- Top section of a folding tiller handle; it carries a grip at each end.
- Datum: midway between its two pivots, x across, z up.
- Pivots at x = ±82.6. Cupped plates outside hold a 20 mm round there from at least z = −18 to 48.
- The pivot bolts are M6 carriage bolts with a 6 mm square neck, put in from the inside.
- Grips at x = ±157 take a straight 20 mm round from z = 171 to 276. Each has two bosses, 7.4 mm across at the tube's wall, that pass through the tube across the machine, at z = 226 and 256.
- Each hand pulls 100 N along z and pushes 50 N rearward, at z = 399 and 85 mm behind the tube.
- The section swings 162° either way to fold.
- Rain, sweat and a damp shed.
- 50,000 a year.

The pivots are 165 mm apart and the grips 314 mm, so the legs must flare between z = 48 and 171. Two bends of 54° on each side do it, at the same 54 mm radius as the bends of the cross bar, so one bending tool makes the whole piece.

It is one length of S355 tube, 20 × 1.2 mm. The cross bar at z = −74 ties the legs together, so the joint's knobs can't draw them apart. A 50 N push at z = 399 is 20 Nm at the pivot, or 64 MPa on 314 mm³.

The ends stay open and round for the grips. Two 7.8 mm holes in each let the grip bosses through with 0.4 mm to spare. They run across the machine, so a fore-and-aft push leaves them near the neutral axis. The pivot holes are 6.5 mm, square on the inner wall to hold the bolt's neck. The tube is powder coated.

CAD program (CadQuery, mm):

```python
"""Upper tube. Here z = 0 is the axis of the cross bar, so the pivots are at z = 74."""

from math import radians, tan
import cadquery as cq

TUBE_D = 20
TUBE_WALL = 1.2
LOWER_WALL = 1.5
TUBE_R = 54
DISH_T = 1.5
LOWER_X = 91
GRIP_X = 157
MIDDLE_X = LOWER_X - 2 * LOWER_WALL - DISH_T
UPPER_X = MIDDLE_X - 2 * TUBE_WALL - DISH_T
UPPER_PIVOT = 856
UPPER_FOOT = 782
FLARE_Z = 908
FLARE = 54
GRIP_Z = 1190
PIVOT_HOLE = 6.5
TUBE_END = -58
TUBE_SCREWS = [(0, -78), (0, -108)]
PEG_HOLE = 7.8


def slope(angle):
    return tan(radians(angle))


def bent_tube(*corners, wall=TUBE_WALL):
    """Tube along corners (x, z), every bend on the same radius."""
    points = [cq.Vector(x, 0, z) for x, z in corners]
    path = cq.Wire.makePolygon(points).fillet(TUBE_R)
    return (
        cq.Workplane(cq.Plane(origin=points[0], normal=points[1] - points[0]))
        .circle(TUBE_D / 2)
        .circle(TUBE_D / 2 - wall)
        .sweep(path, transition="transformed")
    )


def pivot_holes(x, z):
    """A round hole through both legs, square on their inner sides for the necks of the carriage bolts."""
    return (
        cq.Workplane("YZ", origin=(0, 0, z))
        .circle(PIVOT_HOLE / 2)
        .extrude(x + (TUBE_D + 1) / 2, both=True)
        .union(cq.Workplane("XY", origin=(0, 0, z)).box(2 * x, PIVOT_HOLE, PIVOT_HOLE))
    )


knee = FLARE_Z - UPPER_FOOT + TUBE_R * slope(FLARE / 2)
side = [(UPPER_X, 0), (UPPER_X, knee), (GRIP_X, knee + (GRIP_X - UPPER_X) / slope(FLARE)), (GRIP_X, GRIP_Z + TUBE_END - UPPER_FOOT)]

peg_holes = (
    cq.Workplane("YZ")
    .pushPoints([(0, GRIP_Z + y - UPPER_FOOT) for _, y in TUBE_SCREWS])
    .circle(PEG_HOLE / 2)
    .extrude(GRIP_X + (TUBE_D + 1) / 2, both=True)
)

result = (
    bent_tube(*[(-x, z) for x, z in side[::-1]], *side)
    .cut(pivot_holes(UPPER_X, UPPER_PIVOT - UPPER_FOOT))
    .cut(peg_holes)
)
```
